The robot's front bumper hangs on pins so that crews can take it off by hand. I need the plate that joins the bumper tube to a lower pin, on the side nearer the robot's middle.

The bumper is a 108 mm tube, curved in plan to a 2,700 mm radius, its centre 295 mm above ground. The pin is 25 mm across, runs crosswise, and lies 345 mm above ground. At 222 mm from the robot's middle, the tube's centre is 161 mm ahead of the pin's. The fixed hitch plate that shares the pin has its near face 222.5 mm from the middle, and your plate lies on the inner side of it.

A push near the bumper's end levers on the pin, which then sees up to 49 kN; this plate carries half of it. Two a year.

Half of 49 kN is 24.5 kN, and on a 25 mm pin a 10 mm plate sees 24.5 kN / (25 × 10) = 98 MPa of bearing pressure. That suits S355, cut by laser, welded to the tube and painted.

The front edge is a saddle of 108.6 mm diameter that takes in nearly the rear half of the tube. Behind the tube it stands 0.1 mm clear at the outer face and 0.9 mm at the inner one, so the weld has to carry the whole push: two fillets of 3.5 mm throat, one along each face and 160 mm long, take the 24.5 kN at 24.5 kN / (2 × 160 × 3.5) = 22 MPa. The pin lies 50 mm above the tube's centre, so the push also twists the weld, by 24.5 kN × 50 mm = 1.2 kNm. The weld's centroid lies 36.6 mm behind the tube's centre, and its polar moment is 2 × 160 × 3.5 × (54.3² − 36.6²) = 1.8 million mm⁴. At the weld's ends, 63 mm from the centroid, the twist adds 1,225,000 × 63 / 1,800,000 = 43 MPa. That makes 65 MPa at most, where a fillet on S355 bears some 240 MPa. The tube curves away toward the robot's middle. I therefore set the saddle's centre for the plate's outer face, where the tube lies furthest back, and it cannot foul at the other face.

From there the plate runs back to a 140 mm high end with 30 mm corners. The pin's hole is 25.5 mm, loose enough for a painted pin to go in by hand, with 23 mm of metal behind it. The outer face lies at 222 mm, 0.5 mm off the hitch.

The model, in CadQuery:

```python
"""Inner bumper lug. The solid's x runs across the robot from the plate's mid-thickness, which lies 217 mm from the robot's middle;
the x of HITCHES, of bumper_y and of the line before the solid counts from the robot's middle itself;
y points to the rear, with the pin at -950; z is the height above ground."""

import math
import cadquery as cq

BUMPER_D = 108
BUMPER_R = 2700
BUMPER_Y = -1120
BUMPER_Z = 295
HITCH_Y, HITCH_PIN, LUG_T, HITCH_T = -950, 25, 10, 25
HITCHES = [(235, 345), (-235, 345), (0, 620)]  # x, z of the pins
LUG_X = (HITCH_T + LUG_T) / 2 + 0.5


def bumper_y(x):
    return BUMPER_Y + BUMPER_R - math.sqrt(BUMPER_R**2 - x**2)


x = HITCHES[0][0] - LUG_X

y, z = bumper_y(x + LUG_T / 2), HITCHES[0][1]
lug = (
    cq.Workplane("YZ")
    .polyline([(y + 5, BUMPER_Z + 68), (HITCH_Y + 36, z + 40), (HITCH_Y + 36, BUMPER_Z - 50), (y + 5, BUMPER_Z - 66)])
    .close()
    .extrude(LUG_T / 2, both=True)
    .faces(">Y")
    .edges("|X")
    .fillet(30)
)
lug = lug.cut(cq.Workplane("YZ").center(y, BUMPER_Z).circle((BUMPER_D + 0.6) / 2).extrude(LUG_T, both=True))
lug = lug.cut(cq.Workplane("YZ").center(HITCH_Y, z).circle((HITCH_PIN + 0.5) / 2).extrude(LUG_T, both=True))

result = lug
```
